Closes a toy drone's battery cartridge for good: the owner must never reach the soft cell inside. Datum: middle of the tray's front end, at the top of its rim; y runs back, z up.

- Tray: polypropylene, 27.6 x 62.5 mm outside with 1.2 mm corners, walls 0.85 mm.
- The cartridge slides under rails at z 1.05, without catching.
- Cell top at z -0.8. Foam pads 1 mm thick on its two ends are to be squeezed; its middle must stay free to swell.
- A charge board lies with its top at z -4.05 on two pegs, and must not lift off them. It is free of parts at (±10.2, 9.2).
- The sockets at the front reach z -1.05. They stand in two notches in the tray's front wall, open at the rim: x -10.7 to -2.3 and 1.1 to 6.9.
- The charging lamp at (-0.3, 3.6) must be visible.
- The joint must survive 1 m drops of the craft.
- 100,000 a year.

"For good" means a weld, and a weld wants the tray's own material, so the lid is polypropylene too. It is joined ultrasonically all round, except over the two notches: there 14.2 mm of the front has no wall to weld to, and the skirt only closes their tops.

The plate is 0.85 mm thick, leaving 0.2 mm under the rails, and its edges lean in toward the top so that they do not catch. Its flat underside closes on the rim, squeezes the foam to 0.8 mm and leaves the same gap over the cell's middle.

A skirt 0.6 mm thick reaches 0.9 mm into the tray, just short of the sockets. It is moulded 0.2 mm oversize all round; the weld shears that away until the plate meets the rim, except over the notches, where it stays. The shape given is the welded one, drawn as if sheared there too.

Two pins end 0.1 mm above the board, close enough to keep it on its pegs without loading it. A 1.6 mm hole shows the lamp. The mould parts at the underside, gated at the front end.

The model, in build123d:

```python
"""Battery lid. As welded: the skirt has sheared into the tray's wall, all round but for the two notches, until the lid met the rim.
The brief's datum lies at (0, -27, 74.45) here."""

import math
from build123d import *

DRAFT = math.tan(math.radians(0.7))
PACK_HALF, PACK_FRONT, PACK_REAR = 13.8, -27, 35.5
PACK_RIM = 74.45
PACK_WALL = 0.85
SKIRT_T = 0.6
SKIRT_DEPTH = 0.9
BOARD_T = 0.8
CHARGE_Y = -19.4
CHARGE_Z = 69.6
CHARGE_LAMP, LAMP_HOLE = (-0.3, -4), 1.6  # the charger's lamp, and the hole over it in the lid


def oblong(x0, x1, y0, y1, r=0):
    return [(x0, y0, r), (x1, y0, r), (x1, y1, r), (x0, y1, r)]


def inset_points(corners, inset):
    points, moved = [Vector(*c[:2]) for c in corners], []
    for a, b, c in zip(points[-1:] + points, points, points[1:] + points[:1]):
        n, m = ((q - p).normalized().rotate(Axis.Z, 90) for p, q in ((a, b), (b, c)))
        moved.append(b + (n + m) * (inset / (1 + n.dot(m))))
    return moved


def outline(corners, inset=0, plane=Plane.XY):
    """An anticlockwise polygon of corners (x, y) or (x, y, radius), moved inward by inset."""
    points, joints = inset_points(corners, inset), []
    for corner, a, b, c in zip(corners, points[-1:] + points, points, points[1:] + points[:1]):
        back, on = (a - b).normalized(), (c - b).normalized()
        if len(corner) > 2 and corner[2]:
            r = max(corner[2] - math.copysign(1, on.cross(back).Z) * inset, 0.2)
            half = math.acos(back.dot(on)) / 2
            joints.append([b + back * (r / math.tan(half)), b + (back + on).normalized() * (r / math.sin(half) - r), b + on * (r / math.tan(half))])
        else:
            joints.append([b])
    joints, edges = [[plane.from_local_coords(p) for p in joint] for joint in joints], []
    for joint, following in zip(joints, joints[1:] + joints[:1]):
        edges += [Edge.make_three_point_arc(*joint)] if len(joint) > 1 else []
        edges.append(Edge.make_line(joint[-1], following[0]))
    return Wire(edges)


def hull(*levels, plane=Plane.XY):
    """Straight flanks between outlines, each given as (corners, height, inset)."""
    return Solid.make_loft([outline(corners, inset, plane.offset(z)) for corners, z, inset in levels], ruled=True)


def pad(corners, z0, z1, inset=0, draft=DRAFT, plane=Plane.XY):
    """An extrusion from z0 that narrows toward z1."""
    return hull((corners, z0, inset), (corners, z1, inset + draft * abs(z1 - z0)), plane=plane)


def turned(profile, at=(0, 0)):
    """A profile of corners (r, z) or (r, z, radius), revolved about an upright axis."""
    return Pos(*at) * Solid.revolve(Face(outline(profile, 0, Plane.XZ)), 360, Axis.Z)


def pin(at, r, tip, root, lead=0):
    """A drafted post or core pin of radius r at its tip, with a chamfer there."""
    way = math.copysign(1, root - tip)
    end = [(r - lead, tip), (r, tip + way * lead)] if lead else [(r, tip)]
    return turned([(0, tip), *end, (r + DRAFT * abs(root - tip), root), (0, root)], at)


def pair(*solids):
    return [*solids, *(s.mirror(Plane.YZ) for s in solids)]


PACK_PLAN = oblong(-PACK_HALF, PACK_HALF, PACK_FRONT, PACK_REAR, 1.2)
shear = 0

depth, outer = SKIRT_DEPTH * SKIRT_T / (SKIRT_T + shear) + shear / 5, PACK_WALL - shear
with BuildPart() as lid:
    add(hull((PACK_PLAN, PACK_RIM + 0.3, outer), (PACK_PLAN, PACK_RIM - depth + 0.3, outer + 0.01), (PACK_PLAN, PACK_RIM - depth, PACK_WALL + 0.02)))
    add(pad(PACK_PLAN, PACK_RIM - depth - 0.1, PACK_RIM + 0.4, PACK_WALL + SKIRT_T), mode=Mode.SUBTRACT)
    add(hull((PACK_PLAN, PACK_RIM, 0), (PACK_PLAN, PACK_RIM + 0.5, 0.02), (PACK_PLAN, PACK_RIM + PACK_WALL, 0.35)))
    add(pair(pin((10.2, CHARGE_Y + 1.6), 0.8, CHARGE_Z + BOARD_T + 0.1, PACK_RIM + 0.3, 0.2)))
    with Locations((CHARGE_LAMP[0], CHARGE_Y + CHARGE_LAMP[1], PACK_RIM + PACK_WALL)):
        Hole(LAMP_HOLE / 2)

result = lid.part
```
